Design the half of a drone's battery basket that carries the pack's weight and closes its outer side. The other half, back and ends, is already drawn. 400 a year.

Datum: the middle screw hole on the outer face of the lower support bar. x outward, y along the bar, z up. All of it leans 8° inward with the leg, so that x rises outward.
- Bar: M5 threads at y = -88, 0 and 88, all at z = 0. The bar's upper edge is at 19.5.
- Pack: 13.3 kg, 136.4 deep, 200.4 wide. It stands at z = 14, from x = 2.8 to 139.2. Its foot tapers in by 8 on every side over the lowest 20, so it rests on 120.4 x 184.4.
- Other half: its back lies on the bar's face, and its lower edge is at z = 16. Its front flanges have their outer face at x = 140, with M5 studs at y = ±88, z = 26 and 192.

A 2 g touchdown puts 261 N on the part. Water must run out, and the pack needs cooling air. It must unscrew with the bars left in place.

One strip of sheet with two bends makes wall, floor and fixing lip. I laser it from 2 mm 5052-H32, which bends without cracking at a 2 mm inside radius, and powder coat it.

It is 206 wide. The outer wall covers the flanges and takes the four studs. The floor runs in under the pack, and a lip turns down on the bar's face for three screws. The floor thus hangs from both edges.

Two floor windows of 80 x 62 drain water and let air in. They leave 82 mm of metal across the span. With 261 N spread over the foot's 120 mm, in the middle of a 140 mm span, the moment is 5.2 N m and the stress 95 MPa, against about 190 at yield. The floor falls 8° toward the bar, so water behind the windows runs along the bend there and out at its ends.

Two wall windows of 62 x 114 cool the pack and save mass. Window corners are rounded to 15 mm. Screw and stud holes are 5.5, which takes up bending error.

The part in CadQuery (millimetres):

```python
"""Basket front."""

import cadquery as cq

CLEAR = {3: 3.4, 4: 4.5, 5: 5.5, 6: 6.6, 8: 9}  # clearance holes
LEG_D = 30
BASKET_A, BASKET_B, BASKET_Y, SHEET, BEND_R = (-LEG_D / 2, 125), (634, 820), 103, 2, 2
BASKET_LIP = 610
BASKET_SCREW_Y = 88
BASKET_SCREW_B = (644, 810)
LIP_SCREW_B = 618
END_WINDOW_AT = (56, 727)
WINDOW_CORNER = 15
SIDE_WINDOW, SIDE_WINDOW_Y, FLOOR_WINDOW = (62, 114), 38, (80, 62)
PACK_B = BASKET_B[0] - BEND_R
BAR_SCREWS = (-BASKET_SCREW_Y, 0, BASKET_SCREW_Y)


def make_basket_front():
    """Outer wall, floor and the lip that is screwed to the lower bar. The brief's datum lies at x = -15, z = 618."""
    back, front, floor = BASKET_A[0], BASKET_A[1], PACK_B - SHEET
    tray = (
        cq.Workplane("XZ", origin=(0, BASKET_Y, 0))
        .polyline(
            [
                (front + SHEET, BASKET_B[1]),
                (front + SHEET, floor),
                (back + SHEET, floor),
                (back + SHEET, BASKET_LIP),
                (back, BASKET_LIP),
                (back, PACK_B),
                (front, PACK_B),
                (front, BASKET_B[1]),
            ]
        )
        .close()
        .extrude(2 * BASKET_Y)
    )
    # inside and outside of the two bends
    for x, z, radius in (
        (front, PACK_B, BEND_R),
        (front + SHEET, floor, BEND_R + SHEET),
        (back + SHEET, floor, BEND_R),
        (back, PACK_B, BEND_R + SHEET),
    ):
        tray = tray.edges(cq.selectors.NearestToPointSelector((x, 0, z))).fillet(radius)

    side_windows = (
        cq.Workplane("YZ", origin=(front, 0, 0))
        .pushPoints([(-SIDE_WINDOW_Y, END_WINDOW_AT[1]), (SIDE_WINDOW_Y, END_WINDOW_AT[1])])
        .rect(*SIDE_WINDOW)
        .extrude(SHEET)
        .edges("|X")
        .fillet(WINDOW_CORNER)
    )
    screws = (
        cq.Workplane("YZ", origin=(back, 0, 0))
        .pushPoints(
            [(s * BASKET_SCREW_Y, b) for s in (-1, 1) for b in BASKET_SCREW_B]
            + [(y, LIP_SCREW_B) for y in BAR_SCREWS]
        )
        .circle(CLEAR[5] / 2)
        .extrude(front + SHEET - back)
    )
    floor_windows = (
        cq.Workplane("XY", origin=(0, 0, floor))
        .pushPoints([(END_WINDOW_AT[0], -SIDE_WINDOW_Y), (END_WINDOW_AT[0], SIDE_WINDOW_Y)])
        .rect(*FLOOR_WINDOW)
        .extrude(SHEET)
        .edges("|Z")
        .fillet(WINDOW_CORNER)
    )
    return tray.cut(side_windows).cut(screws).cut(floor_windows)


result = make_basket_front()
```
